To index the head, the operator swings a small lever that draws a sprung plunger 8 mm out of its notch. This shaft joins lever and plunger. Distances are from the housing's front face.

The shaft turns in a 20 mm blind bore, 69 mm deep, and goes in from the front. The plunger, 18 mm in diameter, crosses 58 mm behind the face, 16.5 mm from the shaft's axis. It has a module 1 rack with 20° flanks, whose pitch line is 8 mm from the plunger's axis.

An M8 screw with a 5.5 mm dog point enters from the side, 12 mm behind the face. Left slack it must keep the shaft in; tightened, it must hold the plunger out. The lever has an M10 end and stands square to the shaft, 9 mm ahead of the face. With the plunger home, a gap of its rack faces the shaft's axis, and the lever leans 24° from that line, towards the plunger's outer end. The spindle's flange passes 19 mm from the shaft's axis.

The hand may push with 40 N at 70 mm, which puts 330 N on the rack. Oil, chips and coolant are about. Quantity: 600 a year.

The rack's pitch line is 16.5 − 8 = 8.5 mm from the shaft's axis, so at module 1 the pinion has 17 teeth. That makes it 19 mm across the tips, and it passes through the 20 mm bore in one piece with the shaft. The 8 mm stroke takes 8 / (π × 17) × 360 = 54 degrees of lever.

The shaft is turned from C45, the teeth are hobbed, and it is then hardened, with the journal ground. A 14 mm neck between teeth and journal gives the hob room to run out. The teeth are 18 mm long, so they cover the plunger's full width.

A ring groove 5.8 mm wide takes the dog point with 0.15 mm each side. The shaft can turn but not come out, and the screw locks it by pressing on the groove's floor.

The head is 25 mm across: it rests on the housing's face, stays clear of the flange, and has room for 17 mm of M10 thread. An undercut in the journal at the head, 2 mm wide and 0.3 mm deep, makes room for the corner of the grinding wheel. In a journal that runs square into the head, the wheel leaves a fillet; with only 0.02 mm of play each side, that catches on the edge of the bore, and the head does not seat.

The model, in CadQuery:

```python
"""Index shaft. Its X lies along the lever.
Z runs forward from the housing's back face, so the front face is at Z = 80."""

from math import acos, cos, degrees, pi, radians, sin, tan
import cadquery as cq

SCREWS = {4: (0.7, 4.5, 7, 3), 5: (0.8, 5.5, 8.5, 4), 6: (1, 6.6, 10, 5), 8: (1.25, 9, 13, 6), 10: (1.5, 11, 16, 8)}
EDGE = 0.5
FRONT = 80
SLOPE = 25
INDEX_TEETH, BACKLASH, TEETH_Z, JOURNAL_Z, SHAFT_R = 17, 0.1, (13, 31), 44, 10  # module 1
HEAD_R = 12.5
HEAD_END = 98
LEVER_Z = 89
LEVER_R = 5
LEVER_IN = 2
LEVER_AT = 139
LOCK_Z = 68
LOCK_ROOT_R = 7.8
DOG_R = 2.75
RELIEF_W, RELIEF_DEEP = 2, 0.3  # undercut for the grinding wheel


def polar(r, angle):
    return r * cos(radians(angle)), r * sin(radians(angle))


def rod(r, z0, z1, edge=EDGE):
    return [(r - edge, z0), (r, z0 + edge), (r, z1 - edge), (r - edge, z1)]


def undercut(r, z):
    """The end of a ground diameter at the shoulder z."""
    return [(r, z - RELIEF_W), (r - RELIEF_DEEP, z - RELIEF_W / 2), (r - RELIEF_DEEP, z)]


def turned(outside):
    section = [(0, outside[0][1]), *outside, (0, outside[-1][1])]
    return cq.Workplane("XZ").polyline(section).close().revolve(360, (0, 0), (0, 1))


def groove(r, z0, z1):
    return cq.Workplane("XY", origin=(0, 0, z0)).circle(r + 10).circle(r).extrude(z1 - z0)


def tapped(workplane, d, depth):
    """A blind thread, drilled three pitches deeper."""
    thread = workplane.circle(d / 2).extrude(-depth)
    drilled = workplane.circle((d - SCREWS[d][0]) / 2).extrude(-(depth + 3 * SCREWS[d][0]))
    return thread.union(drilled)


def tooth_gap(module, teeth, angle, root, tip, z0, z1):
    """One involute tooth gap about +X."""
    base = module * teeth / 2 * cos(radians(angle))
    involute = lambda r: tan(acos(base / r)) - acos(base / r)
    half = lambda r: degrees((pi / 2 + BACKLASH / module) / teeth + involute(r) - involute(module * teeth / 2))
    flank = [polar(r, half(r)) for r in (base, (base + tip) / 2, tip + 0.1)]
    other = [(x, -y) for x, y in flank]
    return (
        cq.Workplane("XY", origin=(0, 0, z0))
        .moveTo(*flank[0])
        .threePointArc(flank[1], flank[2])
        .lineTo(flank[2][0] + 1, 0)
        .lineTo(*other[2])
        .threePointArc(other[1], other[0])
        .threePointArc((root, 0), flank[0])
        .close()
        .extrude(z1 - z0)
    )


PINION_TIP_R, PINION_ROOT_R, LEVER_THREAD = INDEX_TEETH / 2 + 1, INDEX_TEETH / 2 - 1.25, HEAD_R + LEVER_IN + 2.5
INDEX_SHAFT = [*rod(PINION_TIP_R, *TEETH_Z)[:2], (PINION_TIP_R, JOURNAL_Z), (SHAFT_R - 0.02, JOURNAL_Z + EDGE), *undercut(SHAFT_R - 0.02, FRONT),
               *rod(HEAD_R, FRONT, HEAD_END)[:2], *rod(HEAD_R, FRONT, HEAD_END, 1.5)[2:]]
INDEX_GROOVES = [(7, TEETH_Z[1], JOURNAL_Z), (LOCK_ROOT_R, LOCK_Z - DOG_R - 0.15, LOCK_Z + DOG_R + 0.15)]

shaft = turned(INDEX_SHAFT)
for sizes in INDEX_GROOVES:
    shaft = shaft.cut(groove(*sizes))

gap = tooth_gap(1, INDEX_TEETH, 20, PINION_ROOT_R, PINION_TIP_R, *TEETH_Z)
for i in range(INDEX_TEETH):
    angle = SLOPE + 90 - LEVER_AT + (180 + 360 * i) / INDEX_TEETH
    shaft = shaft.cut(gap.rotate((0, 0, 0), (0, 0, 1), angle))

shaft = shaft.cut(tapped(cq.Workplane("YZ", origin=(HEAD_R, 0, LEVER_Z)), 2 * LEVER_R, LEVER_THREAD))

result = shaft
```
